This member is the backbone of a tilting camera head in a test cell, and we need 2 a year. Measured along it from the pivot axis, it is clamped at 740 mm. The pivot bears on its front face and the clamp on its rear face, 40 mm behind, each by an M8 screw into a nut 22 mm long that reaches at most 14 mm past its screw. Two upright rails sit on the rear at 85 and 305 mm, two arms on the front at 95 and 315 mm, and four posts on top at 39, 420, 552 and 690 mm. A window frame (126 and 264 mm) and a sorter (583 and 631 mm) also screw on top. All fasten in 8 mm slots and must shift during set-up. The head weighs 27 kg; sag between pivot and clamp should stay under 0.5 mm. Indoor air with some oil mist.

Neighbours arrive on three faces and must slide during set-up, so a 40 x 40 aluminium profile with a slot in every face does the whole job. It needs one saw length and no drilling, and no hole fixes a position too early.

The check is sag. The section has about 113,000 mm⁴. With all 265 N at the middle of the 740 mm span, it gives 265 x 740³ / (48 x 70,000 x 113,000) = 0.28 mm, inside the 0.5 allowed.

The length is 795 mm: the 740 between pivot and clamp, plus 35 past the pivot and 20 past the clamp. Both overhangs exceed the 14 mm that a nut reaches past its screw, so each nut lies fully under the slot's lips. The nuts slide in from the sawn ends.

CAD program (FreeCAD, mm):

```python
"""Beam, along z from the sawn end past the clamp: the clamp is at z = 20 and the pivot axis at z = 760. The front face is -y and the top is -x."""

import FreeCAD as App
import Part
from FreeCAD import Vector

P = 40
HALF = P / 2
EDGE_R = 2
SLOT, LIP, SLOT_WIDE, SLOT_DEEP, SLOT_FLOOR = 8.2, 4.5, 20, 12.2, 12
CORE_D = 10.2  # tapping size of the castors' M12 stems
CORNER_D, CORNER_PITCH = 6, 30
BEAM_U = (-565, 230)
Z = Vector(0, 0, 1)

length = BEAM_U[1] - BEAM_U[0]

bar = Part.makeBox(P, P, length, Vector(-HALF, -HALF, 0))
bar = bar.makeFillet(EDGE_R, [e for e in bar.Edges if e.Length > P + 1])

cuts = [Part.makeCylinder(CORE_D / 2, length)]
for x in (-CORNER_PITCH / 2, CORNER_PITCH / 2):
    for y in (-CORNER_PITCH / 2, CORNER_PITCH / 2):
        cuts.append(Part.makeCylinder(CORNER_D / 2, length, Vector(x, y, 0)))

mouth, under, floor = SLOT / 2, HALF - LIP, HALF - SLOT_DEEP
flank = [
    (mouth, HALF + 1),
    (mouth, under),
    (SLOT_WIDE / 2, under),
    (SLOT_WIDE / 2, floor + (SLOT_WIDE - SLOT_FLOOR) / 2),
    (SLOT_FLOOR / 2, floor),
]
points = [Vector(-x, y, 0) for x, y in flank] + [Vector(x, y, 0) for x, y in flank[::-1]]
slot = Part.Face(Part.makePolygon(points + points[:1])).extrude(Z * length)
for angle in (0, 90, 180, 270):
    cuts.append(slot.rotated(Vector(0, 0, 0), Z, angle))

result = bar.cut(cuts)
Part.show(result)
```
